A robot joint is held by a pin that drops into the path of a star wheel on the motor shaft. Design the pin. Heights are from the top face of its guide bush.

- Bush: bore 4.02 mm, 8 mm long, with a 0.8 mm radius at its mouth.
- Star arms: they pass between 0.8 and 2.8 mm up, and their tips come within 2.5 mm of the pin's axis. The dropped pin must catch them. Lifted by 4 mm, it must clear them and stay guided.
- Load: up to 240 N sideways from an arm, as a blow.
- Plunger: it lifts the pin by a 1 mm cross pin and pushes it down with its end face. With the pin lifted, that face is at 7.3 mm, the cross pin's axis at 9.3 and the floor of its 4.4 mm bore at 12. Plunger and bush aren't exactly in line, and the pin must not bind.
- Dry, up to 70 °C. 12,000 a year.

The pin has to block the arms when down and let them pass when up, so it has a wide head on a thin tail.

- **Head:** 9 mm across and 3 mm high. It overlaps the arm tips by 2 mm and covers their full thickness. Lifted, it clears them by 1.2 mm.
- **Tail:** 3.97 mm, with 0.05 mm of play in the bush. The arms pass the raised tail with 0.5 mm to spare. It is 8 mm long, so 4 mm stay in the bush when it is lifted. Less the tail's chamfer and the bush's rounded mouth, 2.6 mm of this guide it.
- **Strength:** an arm pushes 2.6 mm above the bush's full bore: 240 × 2.6 / 6.14 mm³ = 102 MPa. C45 bears this easily, and is hardened against the blows. The 0.5 mm root radius sits inside the bush's mouth.
- **Tang:** 3.4 mm, so it floats 0.5 mm to each side in the plunger. The 2 mm eye hangs loosely on the cross pin and lets the plunger's face land on the head. The tang's root radius is only 0.2 mm, which leaves 0.3 mm of float to each side on the flat. A radius of 0.5 mm, like the tail's, would reach out to 2.2 mm from the axis, just as far as the plunger's bore. Off centre, the bore's edge would ride up on it and push the pin sideways in the bush. The tang takes no blow, so it can bear the sharper root.

It is turned from bar, cross drilled and hardened. Only the tail is ground, as only the tail guides.

The part in FreeCAD (millimetres):

```python
"""Brake pin."""

import math
import FreeCAD as App
import Part
from FreeCAD import Vector

PIN_HEAD, PIN_HEAD_D, PIN_TAIL_D, PIN_ROOT = 3, 9, 3.97, 0.5  # the head catches the star, and the ground tail takes the blow into the guide
PIN_TANG, PIN_TANG_D, PIN_EYE, PIN_EYE_Z = 4, 3.4, 2, 4.8
PIN_TANG_ROOT = 0.2  # smaller than the tail's, so that the plunger lands flat on the head even off centre
GUIDE_LENGTH = 8


def section(corners):
    """Half section of a round piece, to revolve about z. Its square corners are (r, z), (r, z, chamfer) or (r, z, -radius), the first and last plain."""
    points = [Vector(corner[0], 0, corner[1]) for corner in corners]
    edges = []
    last = points[0]
    for k in range(1, len(corners)):
        point = points[k]
        if len(corners[k]) == 2:
            edges.append(Part.LineSegment(last, point).toShape())
            last = point
            continue
        size = abs(corners[k][2])
        before = (points[k - 1] - point).normalize() * size
        after = (points[k + 1] - point).normalize() * size
        start, end = point + before, point + after
        edges.append(Part.LineSegment(last, start).toShape())
        if corners[k][2] > 0:
            edges.append(Part.LineSegment(start, end).toShape())
        else:
            middle = point + (before + after) * (1 - math.sqrt(0.5))
            edges.append(Part.Arc(start, middle, end).toShape())
        last = end
    edges.append(Part.LineSegment(last, points[0]).toShape())
    return Part.Face(Part.Wire(edges))


PIN_SECTION = [(0, -GUIDE_LENGTH), (PIN_TAIL_D / 2, -GUIDE_LENGTH, 0.6), (PIN_TAIL_D / 2, 0, -PIN_ROOT), (PIN_HEAD_D / 2, 0, 0.3), (PIN_HEAD_D / 2, PIN_HEAD, 0.3),
               (PIN_TANG_D / 2, PIN_HEAD, -PIN_TANG_ROOT), (PIN_TANG_D / 2, PIN_HEAD + PIN_TANG, 0.3), (0, PIN_HEAD + PIN_TANG)]

pin = section(PIN_SECTION).revolve(Vector(0, 0, 0), Vector(0, 0, 1), 360)
eye = Part.makeCylinder(PIN_EYE / 2, PIN_HEAD_D, Vector(-PIN_HEAD_D / 2, 0, PIN_EYE_Z), Vector(1, 0, 0))

result = pin.cut(eye)
Part.show(result)
```
